Two battery terminals stand side by side on a drone's power board, at 50.4 V and up to 360 A. Design the insulator that keeps their cable lugs from turning into each other while they are screwed down, and a slipped tool from bridging them.

Datum: board surface, midway between the terminals.
- Terminal heads: 16 mm across, 4 mm high, at y = ±11.
- On each lies a lug 12 mm wide and 2 mm thick, pointing to +x. It reaches from x = -6 to 17. Its upright barrel, 8.4 mm across, stands at x = 11 and ends 17 mm above the board.
- M6 cap screws hold the lugs; their heads end 12 mm above the board.

The part should need no fastener of its own. It must not lift the lugs off their terminals, and it must not feed a flame. Volume: 1,500 a year.

The lugs can hold the guard down themselves. Its floor is 3.85 mm thick against terminal heads of 4 mm, so the lugs clamp on metal and the guard lies trapped beneath them with 0.15 mm to spare. Two 16.3 mm bores drop over the heads and locate it.

Each lug lies between two walls 12.3 mm apart, which stop it turning as its screw is tightened. The outer walls are only 3 mm high, enough to key a 2 mm lug. The two inner ones rise to 19 mm, 2 mm above the lugs' barrels and 7 mm above the screw heads, so a tool lying across one screw meets plastic before the other.

The inner walls also part the lugs at their front. The bare barrels reach x = 15.2 and the lugs 17, so if these walls ended at x = 15 like the outer ones, a tool lying across there could still bridge the battery. They run on to x = 19, on a tongue of the floor 10.7 mm wide. Walls only as tall as the lugs would start from the lower floor and stop 0.15 mm below the barrels' tops, hence the extra height.

I mould it in flame-retardant PA6-GF30, which insulates and keeps its shape beside warm terminals. The walls are 2.2 mm thick with 1° of draft. Everything opens along one direction, so the mould needs no slides.

The model, in build123d:

```python
"""Lug guard. It stands on the board round both terminals' heads, under the lugs: each lug lies between two walls, and the inner ones stand out beyond it in front and above."""

from build123d import *

BATTERY_PADS = (13, 11)
TERMINAL = (16, 4, 9, 4)
LUG = (12, 2, 11, 13)
GUARD_WALL, GUARD_PLAY, GUARD_KEY = 2.2, 0.15, (6, 15, 3)       # keys the lugs and parts them; from, to and height of its outer walls
GUARD_OVER = 2                  # how far its inner walls stand out beyond the lugs, in front and above
BASE = (Align.CENTER, Align.CENTER, Align.MIN)


def guard_bores():
    """The room of the two terminals' heads."""
    return [Pos(0, s * BATTERY_PADS[1]) * Cylinder(TERMINAL[0] / 2 + GUARD_PLAY, TERMINAL[1] + GUARD_PLAY, align=BASE) for s in (1, -1)]


pitch, half, floor, (start, end, high) = BATTERY_PADS[1], LUG[0] / 2 + GUARD_PLAY, TERMINAL[1] - GUARD_PLAY, GUARD_KEY
r = TERMINAL[0] / 2 + GUARD_PLAY + GUARD_WALL
tip = LUG[2] + LUG[0] / 2 + GUARD_OVER
with BuildPart() as guard:
    with BuildSketch() as plate:
        SlotCenterToCenter(2 * pitch, 2 * r, rotation=90)
        Rectangle(end + 1, 2 * (pitch + half + GUARD_WALL + 0.5), align=(Align.MIN, Align.CENTER))
        fillet(plate.vertices().group_by(Axis.X)[-1], 1)
    extrude(amount=floor, taper=1)
    with BuildSketch():     # a tongue under the inner walls
        RectangleRounded(tip + 1, 2 * (pitch - half + 0.5), 1, align=(Align.MIN, Align.CENTER))
    extrude(amount=floor, taper=1)
    for y, first, last, height in ((pitch - half - GUARD_WALL / 2, 1 - r, tip, LUG[3] + GUARD_PLAY + GUARD_OVER), (pitch + half + GUARD_WALL / 2, start, end, high)):
        with BuildSketch(Plane.XY.offset(floor)):
            with Locations([((first + last) / 2, s * y) for s in (1, -1)]):
                RectangleRounded(last - first, GUARD_WALL, 0.6)
        extrude(amount=height, taper=1)
    add(guard_bores(), mode=Mode.SUBTRACT)

result = guard.part
```
